- Front body of a network socket: guides and latches an RJ45 plug, and snaps into a panel from behind.
- Datum: middle of the front face, in mm; depths run rearward.
- Port 11.9 x 6.8, centred 1.25 low. Latch slots 6.3 and 4.06 wide reach 6.25 and 6.95 below datum; catch at depth 2.4, plug stop at 8.5.
- Panel opening 14.7 x 19.3, sheet 1.6; a 0.08 foil covers each side.
- Icon slots 1.1 x 2.8, 5.25 up and out.
- Eight springs, 0.45 wide at 1.02 pitch, tips 2.6 up at depth 2.3.
- Spring carrier: 11.8 wide, top at 6.9, depth 1.4 to 15.2; lifts with 18 N. Two rails, undersides 3.45 up, run back to a block, which starts at depth 13.4 and reaches 0.4 below datum.
- Board 13.2 x 15.6, front at 15.2. The tails of the wire contacts' forks stand 0.5 out of its front, 6.6 above and below datum, up to 5.6 to each side.
- Rear cover 16.8 x 18.4, hollow 14.6 x 16.1, meets it at 14.2. Four hooks, 3.6 wide, 4 above and below datum, inner faces 7.3 out, lock at 11.4 with windows 1.4 wide.
- Plug: 111 N push, 50 N pull. Panel release: 20 N. Rear cover: 150 N push as a wire is punched down, 50 N pull by the cable.
- V-0; 1,000,000 yearly.

The panel latch decides the material: it must bend 0.75 mm at every fitting, so I choose tough PC-ABS, V-0, injection moulded. The latch is 1 mm thick on a rounded root. Its ridge has a 30 degree ramp in front and a 10 degree undercut behind, to hold as the latch bends. A fixed lug takes the lower edge of the opening.

The nose is 14.2 wide, so that draft and two foils bring it to 14.5 at the panel. A collar stops the jack 1.7 behind the ridge, which leaves 0.1 for the sheet.

Everything is drawn along the plug's axis, the main walls with 0.5 degrees of draft; only the lug needs a slide. The collar's side channels run right through, so the hooks' catches need none. A spigot behind the collar centres the cover and bears the board.

Comb slots of 0.6 guide the springs. Their ribs are pointed toward the rear, where the tips enter. The carrier lifts against a roof 1.1 thick.

CAD program (FreeCAD, mm):

```python
"""Housing."""

import FreeCAD as App
import Part
from FreeCAD import Vector
from math import radians, sin, tan

draft, shut_off = 0.5, 3  # degrees: on moulded walls, and where the halves of a mould pass each other
gap, play, edge_r, corner_r = 0.1, 0.2, 0.25, 0.4
face_w = 14.2
face_h = 16
opening_h = 19.3
sheet_t = 1.6
collar_w, collar_h, collar_y, step_y, step_z, seam_y = 16.8, 18.4, 9.8, 11.4, 9, 14.2
panel_y = collar_y - sheet_t - gap
latch_w, latch_y, latch_top, latch_t, heel_y, heel_r = 8.6, 5.5, 10.5, 1, 14.1, 1.5
lip_z = 10.1
lip_h = 0.5
ridge_z = 11.2
ridge_slope = 30
undercut, preload, lug_z = 10, 0.05, -10  # the ridge hooks over the panel, whose edge the latch presses on
notch_w, notch_y, notch_r = 9.6, 13.1, 0.65
icon_w, icon_h, icon_x, icon_z, face_t = 1.1, 2.8, 5.25, 5.25, 1.2
port_w, port_h, port_z, stop_y, stop_x = 11.9, 6.8, -1.25, 8.5, 5
key_w, tab_w, key_z, shoulder_z, shoulder_y, mouth_l, mouth_h = 6.3, 4.06, -6.95, -6.25, 2.4, 0.8, 0.15
pitch = 1.02
pin_x = {pin: (pin - 4.5) * pitch for pin in range(1, 9)}
arch_z, wall_z, roof_w = -1.85, -0.4, 9.2  # the stop wall, with the plug's nose under it and the springs over it
groove_w, groove_y, comb_w, comb_y, comb_z, rib_tip = 0.6, 2, 9.5, 3, 4.4, 0.2  # a comb of pointed ribs, which the lifted springs stay in
bay_w, bay_z0, bay_z1 = 11.8, 3.35, 6.9  # the carrier's bay
board_y = 15.2
tail_l = 0.5
relief_y = board_y - tail_l - play
root_y = 13.4
row_z = 6.6
lead = 0.6
hook_z = 4
hook_w = 3.6
hook_x = 7.3
catch_y = 11.4
catch_w = 1.2
catch_h = 0.5
hollow_h = 16.1
idc_t = 0.5


def grow(length, angle=draft):
    return length * tan(radians(angle))


lug_seat = latch_top - preload - opening_h
ridge_y = latch_y + (ridge_z - lip_z) / tan(radians(ridge_slope))
catch_x, catch_foot_x = hook_x + catch_h, face_w / 2 + grow(seam_y)


def frustum(*ends):
    """A block between two rectangles; ends are (y, half width, half height)."""
    (y0, w0, h0), (y1, w1, h1) = sorted(ends)
    return Part.makeWedge(-w0, y0, -h0, -h1, -w1, w0, y1, h0, h1, w1)


def drafted(w, h, small_y, big_y, places=((0, 0),), r=0):
    """Prisms of w x h at small_y, which widen toward big_y; places are (x, z)."""
    widening = grow(abs(big_y - small_y))
    big_w, big_h = w / 2 + widening, h / 2 + widening
    if r:
        # Two crossed blocks, with a quarter of a cone in each corner
        x, z = big_w - r, big_h - r
        section = Part.Face(Part.makePolygon([
            Vector(0, small_y, 0), Vector(r - widening, small_y, 0),
            Vector(r, big_y, 0), Vector(0, big_y, 0), Vector(0, small_y, 0),
        ]))
        quarter = section.revolve(Vector(0, 0, 0), Vector(0, 1, 0), 90)
        parts = [frustum((small_y, x, h / 2), (big_y, x, big_h))]
        for turn, (side, level) in enumerate([(1, -1), (-1, -1), (-1, 1), (1, 1)]):
            corner = quarter.rotated(Vector(0, 0, 0), Vector(0, 1, 0), 90 * turn)
            parts.append(corner.translated(Vector(side * x, 0, level * z)))
        prism = frustum((small_y, w / 2, z), (big_y, big_w, z)).fuse(parts).removeSplitter().Solids[0]
    else:
        prism = frustum((small_y, w / 2, h / 2), (big_y, big_w, big_h))
    return Part.makeCompound([prism.translated(Vector(x, 0, z)) for x, z in places])


def bar(points, half_w, radii=None):
    """A bar across the housing, with a section of (y, z) points; radii go by the index of the point."""
    radii = radii or {}
    corners = [Vector(-half_w, y, z) for y, z in points]
    edges, stops = [], []
    for i, corner in enumerate(corners):
        if i not in radii:
            stops.append((corner, corner))
            continue
        r = radii[i]
        back = (corners[i - 1] - corner).normalize()
        ahead = (corners[(i + 1) % len(corners)] - corner).normalize()
        half = back.getAngle(ahead) / 2
        start = corner + back * (r / tan(half))
        end = corner + ahead * (r / tan(half))
        middle = corner + (back + ahead).normalize() * (r / sin(half) - r)
        edges.append(Part.Arc(start, middle, end).toShape())
        stops.append((start, end))
    for i, (start, _) in enumerate(stops):
        edges.append(Part.LineSegment(stops[i - 1][1], start).toShape())
    section = Part.Face(Part.Wire(Part.sortEdges(edges)[0]))
    return section.extrude(Vector(2 * half_w, 0, 0))


def front_edges(shape):
    """The edges of the foremost face, from the bottom up."""
    front = min(shape.Faces, key=lambda face: face.CenterOfMass.y)
    return sorted(front.Edges, key=lambda edge: edge.CenterOfMass.z)


def make_latch():
    """The cantilever on top of the housing, with its ramped ridge, before the notch frees it."""
    points = [
        (step_y, face_h / 2),
        (step_y, latch_top - latch_t - grow(step_y - ridge_y)),
        (ridge_y, latch_top - latch_t),
        (latch_y, lip_z - lip_h),
        (latch_y, lip_z),
        (ridge_y, ridge_z),
        (panel_y, ridge_z),
        (panel_y - grow(ridge_z - latch_top, undercut), latch_top),
        (heel_y, latch_top - grow(heel_y - panel_y)),
        (heel_y, face_h / 2),
    ]
    radii = [gap, corner_r, play, edge_r, corner_r, gap / 2, gap, heel_r]
    latch = bar(points, latch_w, dict(enumerate(radii, 1)))
    far = latch_w / 2 + grow(seam_y - latch_y, shut_off)
    return latch.common(frustum((latch_y, latch_w / 2, collar_h), (seam_y, far, collar_h)))


def make_comb_slots():
    """A slot for each spring's tip, which widens to the rear between pointed ribs."""
    half, mouth = groove_w / 2, (pitch - rib_tip) / 2
    slots = []
    for x in pin_x.values():
        points = [
            (x - half, groove_y), (x + half, groove_y), (x + half, comb_y - lead / 2),
            (x + mouth, comb_y), (x - mouth, comb_y), (x - half, comb_y - lead / 2),
            (x - half, groove_y),
        ]
        outline = Part.makePolygon([Vector(px, py, wall_z) for px, py in points])
        slots.append(Part.Face(outline).extrude(Vector(0, 0, comb_z + gap - wall_z)))
    return Part.makeCompound(slots)


def room(w, z0, z1, y):
    """A room on the housing's middle, from y to the rear."""
    return drafted(w, z1 - z0, y, board_y, [(0, (z0 + z1) / 2)])


def rear_cores():
    """The housing's rooms that open to the rear."""
    window_w = port_w / 2 - stop_x
    return [
        room(key_w, key_z, arch_z, shoulder_y), room(key_w + play, -hollow_h / 2, -row_z, seam_y),  # keyway, and its gap in the spigot
        drafted(window_w, port_h, stop_y, board_y, [(s * (stop_x + window_w / 2), port_z) for s in (-1, 1)]),  # corner windows
        room(bay_w, bay_z0, bay_z1, face_t).cut(drafted(comb_w, 2 * (comb_z - bay_z0), comb_y, 0, [(0, bay_z0)])), make_comb_slots(),  # bay and comb
        room(roof_w, 0, comb_z, comb_y), room(port_w, wall_z, port_z + port_h / 2, stop_y),  # for the springs
        room(port_w + play, arch_z - play, comb_z, root_y - play),  # for the carrier's block and its gate
        room(port_w, -row_z - idc_t, -row_z + idc_t, relief_y),  # for the lower forks' tails
    ]


# Collar, stepped down on top, with two channels in each side
above = bar([
    (0, face_h / 2), (step_y, face_h / 2 + grow(step_y)), (step_y, step_z), (notch_y, collar_h / 2),
    (seam_y, collar_h / 2), (seam_y, collar_h), (0, collar_h),
], collar_w, {2: edge_r})
housing = drafted(collar_w, collar_h, collar_y, seam_y, r=corner_r).cut(above)
housing = housing.makeFillet(edge_r, front_edges(housing)[:-1])  # all but the top edge
housing = housing.cut(drafted(2 * collar_w, hook_w + play, seam_y, 0, [(0, hook_z), (0, -hook_z)]))

# Nose, panel latch and the notch under it
nose = drafted(face_w, face_h, 0, seam_y, r=corner_r + gap)
nose = nose.makeFillet(edge_r, front_edges(nose))
notch = bar([
    (ridge_y, face_h / 2 + grow(ridge_y)), (notch_y, face_h / 2 + grow(notch_y)),
    (notch_y, latch_top - latch_t - grow(notch_y - ridge_y)), (ridge_y, latch_top - latch_t),
], notch_w / 2, {1: notch_r, 2: notch_r})
housing = housing.fuse(nose).fuse(make_latch()).cut(notch)

# Fixed lug
lug = bar([
    (latch_y, 0), (latch_y, -face_h / 2), (ridge_y, lug_z), (panel_y, lug_z),
    (panel_y, lug_seat), (collar_y, lug_seat), (collar_y, 0),
], latch_w / 2)
housing = housing.fuse(lug)

# A spigot that centres the rear cover and bears the board, and ramped catches for the cover's hooks
housing = housing.fuse(drafted(2 * hook_x - play, hollow_h - play, board_y, seam_y, r=corner_r))
for z in (hook_z, -hook_z):
    catches = frustum((catch_y, catch_x, catch_w / 2), (seam_y, catch_foot_x, catch_w / 2))
    housing = housing.fuse(catches.translated(Vector(0, 0, z)))

# Port, latch slots and icon slots
housing = housing.cut(drafted(port_w, port_h, stop_y, 0, [(0, port_z)]))
for w, z in ((key_w, shoulder_z), (tab_w, key_z)):
    housing = housing.cut(drafted(w, port_z - z, shoulder_y, 0, [(0, (port_z + z) / 2)]))
mouth = bar([(0, key_z - mouth_h), (mouth_l, key_z), (0, key_z)], tab_w / 2)
housing = housing.cut(mouth)
housing = housing.cut(drafted(icon_w, icon_h, face_t, 0, [(-icon_x, icon_z), (icon_x, icon_z)]))
for core in rear_cores():
    housing = housing.cut(core)

result = housing.removeSplitter()
Part.show(result)
```
